- Closes the lower end of an ultrasonic converter's housing and presses a rubber ring against the vibrating core's flange.
- Datum: the housing's lower end, which stands on a soft pad; nothing may stick out of it.
- Housing: internal thread M68 × 1 from the datum to 7 mm in, then a thread relief 68.4 mm wide up to a shoulder 9 mm in. Beyond the shoulder the bore is 62 mm.
- Rubber ring: 55 mm inside, 3 mm thick, just beyond the shoulder. It is squeezed by 0.6 mm; allow 500 N.
- Core: 45 mm across where it passes through, widening to 55 mm from 9.8 mm in. It vibrates at 24 kHz and must not be touched.
- Fitted once, from the open end, by hand tool.
- One per converter, 1,500 a year.

A ring that screws home against the housing's shoulder gives the same squeeze every time, so I let its flat inner face do both jobs: the rim meets the shoulder, and the part inside 62 mm presses the rubber.

It is 8 mm thick and so ends 1 mm inside the housing. The bore is 50 mm. That leaves 2.5 mm around the core and still backs the rubber over its full width.

The thread is lightly loaded; 500 N on a 68 mm thread is under 1 MPa. Turned 6061-T6 is ample. A 0.7 mm chamfer helps the fine thread to start.

A hexagon would have to stick out, so a pin spanner drives it. Two blind holes, 4 mm wide and 4 mm deep, sit 59 mm apart in the lower face, between bore and thread, and leave the sealing face whole.

The model, in CadQuery:

```python
"""Lock ring. z = 0 is its lower face, 1 mm inside the housing's lower end; z points into the housing."""

import cadquery as cq

LOCK_THREAD = 68
LOCK_T = 8
LOCK_BORE = 50
LOCK_PINS = 59

pin_holes = (
    cq.Workplane("XY")
    .pushPoints([(-LOCK_PINS / 2, 0), (LOCK_PINS / 2, 0)])
    .circle(4 / 2)
    .extrude(4)
)

result = (
    cq.Workplane("XY")
    .circle(LOCK_THREAD / 2)
    .extrude(LOCK_T)
    .faces(">Z")
    .edges()
    .chamfer(0.7)
    .cut(cq.Workplane("XY").circle(LOCK_BORE / 2).extrude(LOCK_T))
    .cut(pin_holes)  # for a pin spanner
)
```
